A steam cleaner carries its feed water, at least 19 L, in a tank at the front of its cabinet. The datum is the middle of the tank's main body, on the deck. A steel wall rises 60 mm behind it to 460 mm height. The filling spout, 42 mm across in a 50 mm grommet, comes down through the cabinet's lid 100 mm behind the datum and ends at 543 mm height. Two straps, 30 mm wide and 326 mm inside, hold the tank to the wall at heights of 130 and 280 mm. On the left end come an outlet boss (22 mm hole, 15 mm forward, 35 high) and a float switch (18 mm hole, 15 mm rearward, 70 high). A drain boss with a 22 mm hole sits underneath, 100 mm to the right. Machines a year: 300.

At 300 a year a rotational mould pays and a blow mould would not. The tank is HDPE, 4 mm thick, with 20 mm corner radii so that the wall stays even.

The body is 120 mm deep, 330 wide and 555 high. The spout lies behind the steel wall, so the top 70 mm of the tank reaches 95 mm further back as a nose. Its underside is at 485 mm, but the 20 mm radius where it meets the body comes down to 465 mm just over the wall, so the tank clears the wall's top edge by 5 mm. The spout ends 8 mm below the inside of the tank's top. Body and nose hold about 21 L.

Two grooves run round the body at the straps' heights, 4 mm deep and 32 mm wide at the bottom. They keep the straps in place and stiffen the flat walls against bulging. Their sides slope at 45° so that the tank leaves the mould. The four openings are cut afterwards, which keeps the mould simple.

CAD program (CadQuery, mm):

```python
"""Water tank."""

import cadquery as cq

HATCH_AT = (0, 325)
FILL_D = 50
TANK = (120, 330)
TANK_T = 4
TANK_R = 20
WATER_Y, WATER_H, NOSE = 225, 555, (95, 70)  # 21 L of water; the tank's nose reaches back under the hatch
GROOVE, GROOVE_W, GROOVE_ZS = 4, 32, (130, 280)
TANK_OUT_AT = (15, 35)
FLOAT_AT = (-15, 70)
TANK_DRAIN_Y = -100
TANK_HOLE = 18
BOSS_HOLE = 22

x, y = TANK[0] / 2, TANK[1] / 2

TANK_HOLES = [
    (FILL_D, "XY", (HATCH_AT[1] - WATER_Y, 0, WATER_H)),
    (BOSS_HOLE, "XZ", (-TANK_OUT_AT[0], y, TANK_OUT_AT[1])),
    (TANK_HOLE, "XZ", (-FLOAT_AT[0], y, FLOAT_AT[1])),
    (BOSS_HOLE, "XY", (0, TANK_DRAIN_Y, 0)),
]


def holes(d, plane, origin, reach=12):
    return cq.Workplane(plane, origin=origin).circle(d / 2).extrude(reach, both=True)


def make_tank_form():
    form = (
        cq.Workplane("XZ")
        .polyline([
            (-x, 0),
            (x, 0),
            (x, WATER_H - NOSE[1]),
            (x + NOSE[0], WATER_H - NOSE[1]),
            (x + NOSE[0], WATER_H),
            (-x, WATER_H),
        ])
        .close()
        .extrude(y, both=True)
        .edges()
        .fillet(TANK_R)
    )
    for z in GROOVE_ZS:  # grooves stiffen the walls and take the straps
        waist = (
            cq.Workplane("XY", origin=(0, 0, z))
            .moveTo(x, 0)
            .lineTo(x, y - TANK_R)
            .tangentArcPoint((x - TANK_R, y), relative=False)
            .lineTo(-x + TANK_R, y)
            .tangentArcPoint((-x, y - TANK_R), relative=False)
            .lineTo(-x, -y + TANK_R)
            .tangentArcPoint((-x + TANK_R, -y), relative=False)
            .lineTo(x - TANK_R, -y)
            .tangentArcPoint((x, -y + TANK_R), relative=False)
            .close()
        )
        inner, outer = GROOVE_W / 2, GROOVE_W / 2 + 2 * GROOVE
        groove = (
            cq.Workplane("XZ")
            .polyline([
                (x - GROOVE, z - inner),
                (x + GROOVE, z - outer),
                (x + GROOVE, z + outer),
                (x - GROOVE, z + inner),
            ])
            .close()
            .sweep(waist, transition="transformed")
        )
        form = form.cut(groove)
    return form


tank = make_tank_form().solids().shell(-TANK_T)
for d, plane, origin in TANK_HOLES:
    tank = tank.cut(holes(d, plane, origin))

result = tank
```
